The tube you are to design is the floating shield of a coaxial feedthrough. It lies in vacuum inside and out.

From its vacuum end as datum: a connector shell, 9.65 mm outside, reaches in to 2.0 mm. Right behind it sits an insulator's collar, 8.95 mm across and 1.95 mm long, which the tube must hold loosely against the shell. A 2.4 mm rod at 5 kV runs down the middle. Between 64.0 and 68.7 mm the rod carries a metal cap up to 6.8 mm across. The tube ends at 75.0 mm against a body with a spigot of 10.75 mm, 0.4 mm high; a lip and brim 9.3 mm across reach back from it to 71.6 mm.

Earthed metal surrounds the tube, 14.85 mm inside at its narrowest, at 2.5 kV to it. Keep 1 mm there. The inside must pump out freely. 400 a year, baked at 450 °C.

A stock 304 tube of 12.7 mm does most of the job. It leaves 1.07 mm to the narrowest earthed bore, and its 7.9 mm bore stands 2.75 mm off the rod.

The cap at the far end needs more room, so the last 12 mm are bored to 10.8 mm. That gives the cap 2.0 mm, clears the lip and fits the body's spigot. The wall there is still 0.95 mm, enough for a butt weld.

At the vacuum end two stepped seats are bored: 9.7 mm across to 2 mm deep for the shell, then 9.0 mm to 4 mm deep for the insulator. The collar thus has 0.05 mm of play along the axis and is never squeezed when the shell is welded in. The wall round the shell is 1.5 mm.

One 3.2 mm hole through the wall, 9 mm from the datum, empties the inside during pump-down. The outer edge at the vacuum end is rounded 0.6 mm.

The part in CadQuery (millimetres):

```python
"""Shield tube."""

import cadquery as cq

FINE_EDGE = 0.15
FLANGE_AT = 31.8
FLANGE_T = 7.5
TUBE_SEAT = 4.5
TUBE_L = 29
TUBE_LIP = 1.2
BREAK_L = 11.5
BREAK_LAP = 2.5
SLEEVE_LEDGE = 8
CUP_L = 4
STEP_L = 1.7
COLLAR_L = 1.1
STEP_END = CUP_L + STEP_L
CUP_END = STEP_END + COLLAR_L
JACK_L = 11.2
SHELL_SEAT_D = 9.7
SHELL_SEAT = 2  # depth of the connector shell's seat
SHIELD_D, SHIELD_R, VENT_D, VENT_AT = 12.7, 0.6, 3.2, 20.2
BARREL_L = 6.4
BODY_L = 9
SHIELD_BORE, SEAL_ROOM_D, SEAL_ROOM_L = 7.9, 10.8, 12
SUPPORT_SEAT_D = 9
SUPPORT_SEAT = 2
TUBE_AT = FLANGE_AT + FLANGE_T - TUBE_SEAT
SLEEVE_AT = TUBE_AT + TUBE_L + TUBE_LIP
BREAK_AT = SLEEVE_AT + SLEEVE_LEDGE
CUP_AT = BREAK_AT + BREAK_L - BREAK_LAP
LENGTH = CUP_AT + CUP_END + BARREL_L + JACK_L
SHIELD_L = LENGTH - 2 * JACK_L - BODY_L

vent = (
    cq.Workplane("YZ")
    .center(0, VENT_AT - JACK_L)
    .circle(VENT_D / 2)
    .extrude(-SHIELD_D)
)

shield = (
    cq.Workplane("XY")
    .circle(SHIELD_D / 2)
    .extrude(SHIELD_L)
    .faces("<Z").edges().fillet(SHIELD_R)
    .faces("<Z").workplane().hole(SHIELD_BORE)
    .faces("<Z").workplane().hole(SHELL_SEAT_D, SHELL_SEAT)
    .faces("<Z").workplane().hole(SUPPORT_SEAT_D, SHELL_SEAT + SUPPORT_SEAT)
    .faces(">Z").workplane().hole(SEAL_ROOM_D, SEAL_ROOM_L)
    .faces(">Z").edges(cq.selectors.RadiusNthSelector(0)).chamfer(FINE_EDGE)
    .cut(vent)
)

result = shield
```
